Five power pins and a pilot of a 480 V inlet are located by this piece, which also holds them when the connector is pulled off with 80 N a pin. Take its joint with a rear carrier as datum, forward positive. The housing offers a twelve-sided recess, 70 mm across flats, to a ledge at 2.5 mm, then a 64 mm opening to the floor at 7 mm; a notch 6.3 mm wide reaches radius 39.3, 30 degrees clockwise of the earth pin, seen from the front. Four 10 mm pins and the 12 mm earth pin stand on a 42.5 mm circle, the 6 mm pilot in the centre; their hexagons, 20 and 10 mm across flats, end at the datum. The rear carrier's 1.7 mm barriers rise 3.2 mm between the pins and round the pilot. It takes 2.9 x 9.5 mm tapping screws through 2.5 mm floors, at radius 31 and 108 degrees either side of earth, in 6.7 mm sockets 6.5 mm deep. Other models move the earth in 30 degree steps. 4,000 a year.

Live pins pass through it, so it is moulded in flame retardant PA6-GF30 V0.

The twelve-sided rim is 69.7 mm across flats and 2.5 mm thick. It overlaps the ledge by about 2.8 mm, so 400 N of pull presses with less than 1 MPa. One 6 mm tab fixes the clock position. Anywhere else it lands on the housing and holds the piece 2.5 mm out, and a mould insert can move it for the other models.

The back is hollow under a 2.5 mm deck, which makes room for the barriers. A 15 mm sleeve round each power pin reaches back to its hexagon and stops it coming forward. The holes are 0.4 mm over the pins at the front, so the pins can float into the connector. Collars 1 mm high round the four live pins lengthen the creepage path.

Two 6.4 mm posts fill the sockets, with 2.4 mm holes that give the screws 7 mm of thread.

The part in OpenSCAD (millimetres):

```openscad
// Front carrier. z runs forward; the joint with the rear carrier, the brief's datum, is at z = 12.

$fn = 192;

DRAFT = 0.6;
ROOT = 0.8;
SLOPE = tan(DRAFT);
JOINT_Z = 12;
FACE_Z = 19;
LEDGE_Z = 14.5;
POLES = 5;
PIN_R = 42.5 / 2;
EARTH_ANGLE = -60;
PHASE_D = 10;
EARTH_D = 12;
PILOT_D = 6;
FACETS = 12;
SEAT_R = 32;
PIN_COLLAR_D = 15;
PIN_COLLAR_H = 1;
RIM_R = 35;
RIM_FILLET = 6;
COLLAR_FILLET = 0.5;
SKIRT_R = 29.8;
CELL_WALL = 2.5;
// a tab in the housing's notch fixes the clock position; a mould insert sets it for each voltage
INDEX_R = 39;
INDEX_W = 6;
POST_R = 31;
POST_ANGLE = 108;
POST_D = 6.4;
POST_Z = 5.5;
CARRIER_SCREW_L = 9.5;
POST_HOLE_D = 2.4;
PILOT_AF = 10;
DECK_Z = FACE_Z - PIN_COLLAR_H;  // the pins' collars end level with the housing's floor
ROOF_Z = DECK_Z - CELL_WALL;
eps = 0.01;

// A round boss or cored hole from z0 to z1, narrowing by the draft.
// The same cone can run on before z0 and after z1.
module boss(r, z0, z1, before = 0, after = 0) {
    up = z1 > z0;
    wide = r + before * SLOPE;
    narrow = r - (abs(z1 - z0) + after) * SLOPE;
    translate([0, 0, up ? z0 - before : z1 - after])
        cylinder(h = abs(z1 - z0) + before + after,
                 r1 = up ? wide : narrow, r2 = up ? narrow : wide);
}

// Pole 0 is the earth pin
module at_poles(first = 0, last = POLES - 1) {
    for (i = [first:last])
        rotate([0, 0, i * 360 / POLES]) translate([PIN_R, 0, 0]) children();
}

module at_posts() {
    for (side = [1, -1])
        rotate([0, 0, side * POST_ANGLE]) translate([POST_R, 0, 0]) children();
}

module rim() {
    hull()
        for (i = [0:FACETS - 1])
            rotate([0, 0, i * 360 / FACETS])
                translate([(RIM_R - 0.15 - RIM_FILLET) / cos(180 / FACETS), 0, 0])
                    boss(RIM_FILLET, JOINT_Z, LEDGE_Z);
    rotate([0, 0, -90 - EARTH_ANGLE])
        hull()
            for (x = [ROOT, INDEX_R - ROOT], y = [-1, 1])
                translate([x, y * (INDEX_W / 2 - ROOT), 0])
                    boss(ROOT, JOINT_Z, LEDGE_Z);
}

// Drafted collar with a rounded top edge
module collar() {
    r = PIN_COLLAR_D / 2;
    f = COLLAR_FILLET;
    cz = PIN_COLLAR_H - f;
    cx = r - cz * SLOPE - f / cos(DRAFT);
    steps = 12;
    translate([0, 0, DECK_Z])
        rotate_extrude()
            polygon(concat(
                [[0, -eps], [r + eps * SLOPE, -eps]],
                [for (i = [0:steps])
                    let (a = DRAFT + (90 - DRAFT) * i / steps)
                    [cx + f * cos(a), cz + f * sin(a)]],
                [[0, PIN_COLLAR_H]]));
}

// Screw posts from the roof of the hollow, kept inside the seat
module posts() {
    difference() {
        at_posts() boss(POST_D / 2, JOINT_Z, POST_Z, before = ROOF_Z - JOINT_Z + eps);
        rotate_extrude() translate([SKIRT_R + 1, JOINT_Z + 1]) square(5);
    }
}

difference() {
    union() {
        difference() {
            union() {
                rim();
                boss(SEAT_R - 0.2, LEDGE_Z, DECK_Z, before = eps);
                // creepage collars round the live pins
                at_poles(first = 1) collar();
            }
            boss(SKIRT_R, JOINT_Z, ROOF_Z, before = eps);
        }
        // Hollow back with a sleeve for each pin and two screw posts
        at_poles() boss(PIN_COLLAR_D / 2, ROOF_Z, JOINT_Z, before = eps);
        boss(PILOT_AF / 2, ROOF_Z, JOINT_Z, before = eps);
        posts();
    }
    at_posts()
        boss(POST_HOLE_D / 2, POST_Z, POST_Z - CELL_WALL + CARRIER_SCREW_L + 0.7, before = eps);
    at_poles(last = 0) boss(EARTH_D / 2 + 0.2, FACE_Z, JOINT_Z, before = eps, after = eps);
    at_poles(first = 1) boss(PHASE_D / 2 + 0.2, FACE_Z, JOINT_Z, before = eps, after = eps);
    boss(PILOT_D / 2 + 0.2, FACE_Z, JOINT_Z, before = eps, after = eps);
}
```
